- Task: a side plate in the small linkage that turns the index fingertip, fitted in pairs 6 mm apart.
- From its foot pivot, x toward the wrist and y up with the finger straight, two more links pivot at (−5.5, 13.6) and (−11.6, 17.1). Pins are 2 mm shoulder screws with 11 mm shoulders.
- A parallel link works in the same plane. Its foot is at (2.2, 7.7), and its ends are rounded to 3 mm radius. The two swing together through 59°.
- They have to meet when the finger is straight, and so stop the joint there.
- Load: 20 N at the fingertip's pad, 8 mm from the joint (0.16 N m).
- Make 40 a year. Wiped with soapy water.

The stop sets the width. With the finger straight, the two links' centre lines are 8 × sin 37.6° = 4.88 mm apart. A 3 mm boss on one must just touch the flank of the other, which leaves 1.86 mm for the half-width, so the waist is 3.7 mm. No separate stop piece is needed.

The load is small and the part is flat, so it is laser-cut from 2.5 mm clear acrylic, the thickness that the screw's shoulder leaves for each plate. The three holes are reamed to 2 mm afterwards.

Each pivot has a boss of 3 mm radius, which leaves 2 mm of acrylic round the hole. Fillets of 2 mm blend the bosses into the waist, because acrylic cracks from sharp inner corners.

CAD program (build123d, mm):

```python
"""End crank."""

import math
from typing import NamedTuple
from build123d import *

OUTER_T = 2.5
PIVOT_D = 2
INNER_BOSS, OUTER_BOSS, OUTER_WAIST = 3.2, 3, 4.4
LINK_FILLET = 2
PARALLEL = 8  # between the two pivots of a pair
STOP_GAP = 0.02  # stop faces touch, and are drawn this far apart


def polar(radius, angle):
    return Vector(radius, 0).rotate(Axis.Z, angle)


def bearing_of(point):
    return math.degrees(math.atan2(point.Y, point.X))


class Linkage:
    """Two linked parallelograms that turn a saddle about the origin, which lies in the wearer's joint.

    Seen from the thumb side: x toward the wrist, y up. The crank (a, c, c2) and its guide (a2, c1) stand on
    the base; the cross link (b, c, c1) and its tie (b2, c2) stand on the saddle. The guide meets the crank
    when the joint is straight. In MIDDLE they meet again at the end of the travel; in END they stay clear there.
    """

    def __init__(self, base, saddle, travel, lever=None, parallel=PARALLEL, lean=None):
        self.a, self.b, self.travel = Vector(base), Vector(saddle), travel
        touch = 2 * math.degrees(math.asin((INNER_BOSS + STOP_GAP / 2) / parallel))
        self.lean = lean or (bearing_of(self.b) - bearing_of(self.a) + touch) / 2
        self.a2 = self.a + polar(parallel, bearing_of(self.b) - self.lean)
        toe = (self.a2 - self.a).rotate(Axis.Z, touch)
        self.b2 = self.b + (lever or toe)
        self.c, self.c1, self.c2 = self.a + self.b, self.a2 + self.b, self.a + self.b2
        self.waist = stop_waist(parallel, self.lean + travel, INNER_BOSS)


def stop_waist(parallel, angle, boss):
    """The width of two parallel links whose bosses meet each other's flanks at this angle of their parallelogram."""
    return 2 * (polar(parallel, angle).Y - boss - STOP_GAP)


class Gear(NamedTuple):
    teeth: int
    formed: int  # teeth of the sector
    shift: float  # in modules, as the next
    addendum: float


PINION, WHEEL = Gear(8, 3, 0.15, 0.9), Gear(12, 4, -0.15, 1)
END_RATIO = PINION.teeth / WHEEL.teeth
MIDDLE = Linkage((4, 16.5), (-8.5, 15), 88, lean=47.5)
END_LEVER = polar(7, 150)
END = Linkage((1.5, 14.5), (-5.5, 13.6), MIDDLE.travel * END_RATIO, lever=END_LEVER)
END_OUTER_WAIST = stop_waist(PARALLEL, END.lean, OUTER_BOSS)


def bars(points, width):
    """Straight bars with round ends from point to point."""
    with BuildSketch() as sketch:
        for start, end in zip(points, points[1:]):
            with Locations((start + end) / 2):
                SlotCenterToCenter((end - start).length, width, rotation=bearing_of(end - start))
    return sketch.sketch


def link_outline(pivots, boss, waist):
    """A waisted link with a boss at each pivot; the first pivot is its origin."""
    points = [pivot - pivots[0] for pivot in pivots]
    with BuildSketch() as sketch:
        add(bars(points, waist))
        with Locations(points):
            Circle(boss)
        necks = [v for v in sketch.vertices() if len({e.geom_type for e in sketch.edges() if e.distance_to(v) < 1e-5}) == 2]
        fillet(necks, LINK_FILLET)
    return sketch.sketch


def outer_plate(pivots, outline):
    """One thin plate of a pair, reamed for its shoulder screws."""
    with BuildPart() as part:
        extrude(outline, OUTER_T, dir=(0, 0, 1))
        with Locations([pivot - pivots[0] for pivot in pivots]):
            Hole(PIVOT_D / 2)
    return part.part


def outer_link(*pivots, waist=OUTER_WAIST):
    return outer_plate(pivots, link_outline(pivots, OUTER_BOSS, waist))


result = outer_link(END.a, END.c, END.c2, waist=END_OUTER_WAIST)
```
